- Raises and lowers the trailing squeegee of a cleaning robot. Sizes are from the arm's pivot, squeegee down.
- Pivot: 8 mm pin between cheeks 51 mm apart, with a 15 mm spacer on each side of the arm.
- Actuator: a fork 20.4 mm wide inside, with an 8 mm pin, 73 mm above the pivot and 4 mm behind it; 500 N, and up to 750 N at its peak. With the squeegee down, its pin needs 3 mm of free play each way.
- Squeegee: hangs on an upright 10 mm pin, 85 mm behind the pivot. The pin's flange is 14 mm below the pivot, its washer 22 mm above. It swings 20 degrees and rolls 2 degrees each way, but must not pitch.
- At full swing, 15 mm rubber buffers, 25 mm ahead of that pin and 27.7 mm to each side, must meet the arm.
- Springs: a crossbar about 52 mm behind the pivot, with two M5 screws 18 mm apart, presses down with 200 N. It must lie level when the arm is raised by 7 degrees.
- Dirty water, no greasing. 200 a year.

Acetal runs on wet steel pins without grease, so the arm is its own bearing. Its thickness is 20 mm: that fits the actuator's fork, and the buffers meet its sides at just 20 degrees. It is routed from plate, with pin holes and threads added in a jig.

The horn's hole is a slot with 6 mm of travel. The actuator's pin parks in its middle, and the squeegee can follow the floor.

The swing pin must roll but not pitch. A cross window, 10.3 mm wide, guides it fore and aft over 20 mm of height, up to the mouth, while only the lowest 4 mm of the 10.2 mm hole hold it sideways. A 13 mm mouth at the top gives it room to lean.

The arm's back slopes by 7 degrees under the crossbar, so the bar lies level when the arm is up. At 750 N the horn is stressed to about 6 MPa.

CAD program (FreeCAD, mm):

```python
"""Lift arm, drawn with the squeegee down: x to the rear, z up from the floor. Its pivot lies at x = 15, z = 62."""

import FreeCAD as App
import Part
from FreeCAD import Vector
from math import cos, radians, sin

CLEVIS_T = 4
BAR_Z = (22, 42)
ARM_PIVOT, HORN_PIN, ARM_T, ARM_RISE = (15, 62), (16, 135), 20, 7
SWING_X = 100
SWING_FLOAT = 0.5
SQUEEGEE_SPRINGS = [(64, 50), (64, -50)]
RAISE = App.Placement(Vector(0, 0, 0), App.Rotation(Vector(0, 1, 0), -ARM_RISE), Vector(ARM_PIVOT[0], 0, ARM_PIVOT[1]))


def polar(radius, angle, centre=(0, 0)):
    return centre[0] + radius * cos(radians(angle)), centre[1] + radius * sin(radians(angle))


def drilled(r, depth, above=1):
    """A drilled hole down the z axis, with the drill's point at its end."""
    point = 0.6 * r
    shank = Part.makeCylinder(r, depth + above, Vector(0, 0, -depth))
    return shank.fuse(Part.makeCone(0, r, point, Vector(0, 0, -depth - point)))


PITCH = {3: 0.5, 4: 0.7, 5: 0.8, 6: 1, 8: 1.25}


def tap_shape(d, depth):
    """A tapped hole, whose core runs on for three pitches and ends in the drill's point."""
    core, end = (d - PITCH[d]) / 2, depth + 3 * PITCH[d]
    thread = Part.makeCylinder(d / 2, depth + 1, Vector(0, 0, -depth))
    return thread.fuse(drilled(core, end)).removeSplitter()


ARM_Z = (BAR_Z[1] + CLEVIS_T + 2 + SWING_FLOAT, 83.5)
ARM_KNEE, SWING_HOLE, SWING_MOUTH = (88, ARM_Z[1]), 10.2, (13, 10)       # ahead of the knee, the raised arm's back lies level
SPRING_BAR_AT = App.Placement(Vector(SQUEEGEE_SPRINGS[0][0], 0, RAISE.multVec(Vector(ARM_KNEE[0], 0, ARM_KNEE[1])).z), App.Rotation())
SPRING_BAR_SCREWS = [(-9, 0), (9, 0)]
ARM_THREADS = [RAISE.inverse() * SPRING_BAR_AT * App.Placement(Vector(x, y, 0), App.Rotation()) for x, y in SPRING_BAR_SCREWS]


def arm_blank():
    points = [(2, ARM_Z[0]), (SWING_X + 14, ARM_Z[0]), (SWING_X + 14, ARM_Z[1]), ARM_KNEE, polar(46, 180 - ARM_RISE, ARM_KNEE), (33, 118), (33, 146), (2, 146)]
    outline = Part.makePolygon([Vector(x, -ARM_T / 2, z) for x, z in points + points[:1]])
    blank = Part.Face(outline).extrude(Vector(0, ARM_T, 0))
    # the edges across the arm have their centres in its middle plane
    corners = [e for e in blank.Edges if abs(e.CenterOfMass.y) < 0.01 and e.CenterOfMass.x < SWING_X]
    return blank.makeFillet(8, corners)


def horn_slot():
    x, z, r, half = HORN_PIN[0] + 3.1, HORN_PIN[1], 8.2 / 2, 6 / 2
    y = -ARM_T / 2 - 1
    a, b = Vector(x - half, y, z - r), Vector(x + half, y, z - r)
    c, d = Vector(x + half, y, z + r), Vector(x - half, y, z + r)
    slot = Part.Wire([
        Part.LineSegment(a, b).toShape(),
        Part.Arc(b, Vector(x + half + r, y, z), c).toShape(),
        Part.LineSegment(c, d).toShape(),
        Part.Arc(d, Vector(x - half - r, y, z), a).toShape(),
    ])
    return Part.Face(slot).extrude(Vector(0, ARM_T + 2, 0))


def swing_window():
    width = SWING_HOLE + 0.1
    window = Part.makeBox(width, ARM_T + 2, 25, Vector(SWING_X - width / 2, -ARM_T / 2 - 1, ARM_Z[0] + 4))
    return window.makeFillet(4.1, [e for e in window.Edges if abs(e.CenterOfMass.y) < 0.01])


part = arm_blank()
part = part.cut(horn_slot())
part = part.cut(swing_window())
part = part.cut(Part.makeCylinder(8.1 / 2, ARM_T + 2, Vector(ARM_PIVOT[0], -ARM_T / 2 - 1, ARM_PIVOT[1]), Vector(0, 1, 0)))
part = part.cut(Part.makeCylinder(SWING_HOLE / 2, ARM_Z[1] - ARM_Z[0] + 2, Vector(SWING_X, 0, ARM_Z[0] - 1)))

# the quarter turn puts the mouth's seam in the open window
r, depth = SWING_MOUTH[0] / 2, SWING_MOUTH[1]
mouth_at = App.Placement(Vector(SWING_X, 0, ARM_Z[1]), App.Rotation(Vector(0, 0, 1), 90))
part = part.cut(drilled(r, depth).transformed(mouth_at.toMatrix()))

for place in ARM_THREADS:
    part = part.cut(tap_shape(5, 14).transformed(place.toMatrix()))

result = part.removeSplitter()
Part.show(result)
```
